A hollow press roller consists of a steel tube on a steel shaft. One disc at each end joins them; we need 800 a year.

From the roller's end face inward:
- The tube has a counterbore 85 mm across and 8 mm deep, then a bore of 83 mm.
- The shaft's seat is 23.95 mm across and ends at a 25 mm shoulder, 8 mm in.
- The disc's outer face should lie flush with the tube's end.

Load: 1.25 kN across the roller at each end in use and 4 kN at worst, turning slowly, plus 18 N m of driving torque. The joints must never work loose. Tube and shaft are both weldable.

The roller's face is ground true after the ends are joined, and then plated in a bath. No liquid may get inside. The discs go in by hand, without a press.

Torque and a load that reverses with every turn call for welded joints, so the disc is S235, turned from plate and 8 mm thick to fill the counterbore. It stops against the tube's step and the shaft's shoulder, which sets it flush and square.

Its rim is 84.95 mm across, 0.05 mm under the counterbore, but only over the outer 4 mm. The inner 4 mm taper down by 0.4 mm on the radius, so the disc finds its way in by hand without jamming. The bore is 24 mm, again with 0.05 mm of play. What these plays leave out of true is ground off the roller's face afterwards.

Welding the second disc closes the roller, and the hot air inside would blow through the molten seam. A 3 mm vent, 20 mm from the centre, lets it out. The vent is welded shut before plating, so the bath stays outside.

CAD program (CadQuery, mm):

```python
"""Lower disc. Its inner face is on z = 0; its outer face, flush with the tube's end, is on z = DISC_T."""

import cadquery as cq

DISC_BORE = 24
LOW_SEAT = 85
DISC_T, DISC_LAND, DISC_LEAD, DISC_PLAY = 8, 4, 0.4, 0.05  # thickness, length of the land, lead-in on the radius, play on the diameter
VENT_D, VENT_R = 3, 20  # lets the hot air out while the discs are welded in; welded shut before plating
seat = LOW_SEAT

r = (seat - DISC_PLAY) / 2
disc = (
    cq.Workplane("XZ")
    .polyline([(0, 0), (r - DISC_LEAD, 0), (r, DISC_T - DISC_LAND), (r, DISC_T), (0, DISC_T)])
    .close()
    .revolve(360, (0, 0, 0), (0, 1, 0))
    .faces(">Z")
    .workplane(origin=(0, 0, 0))
    .hole(DISC_BORE)
    .pushPoints([(0, -VENT_R)])
    .hole(VENT_D)
)

result = disc
```
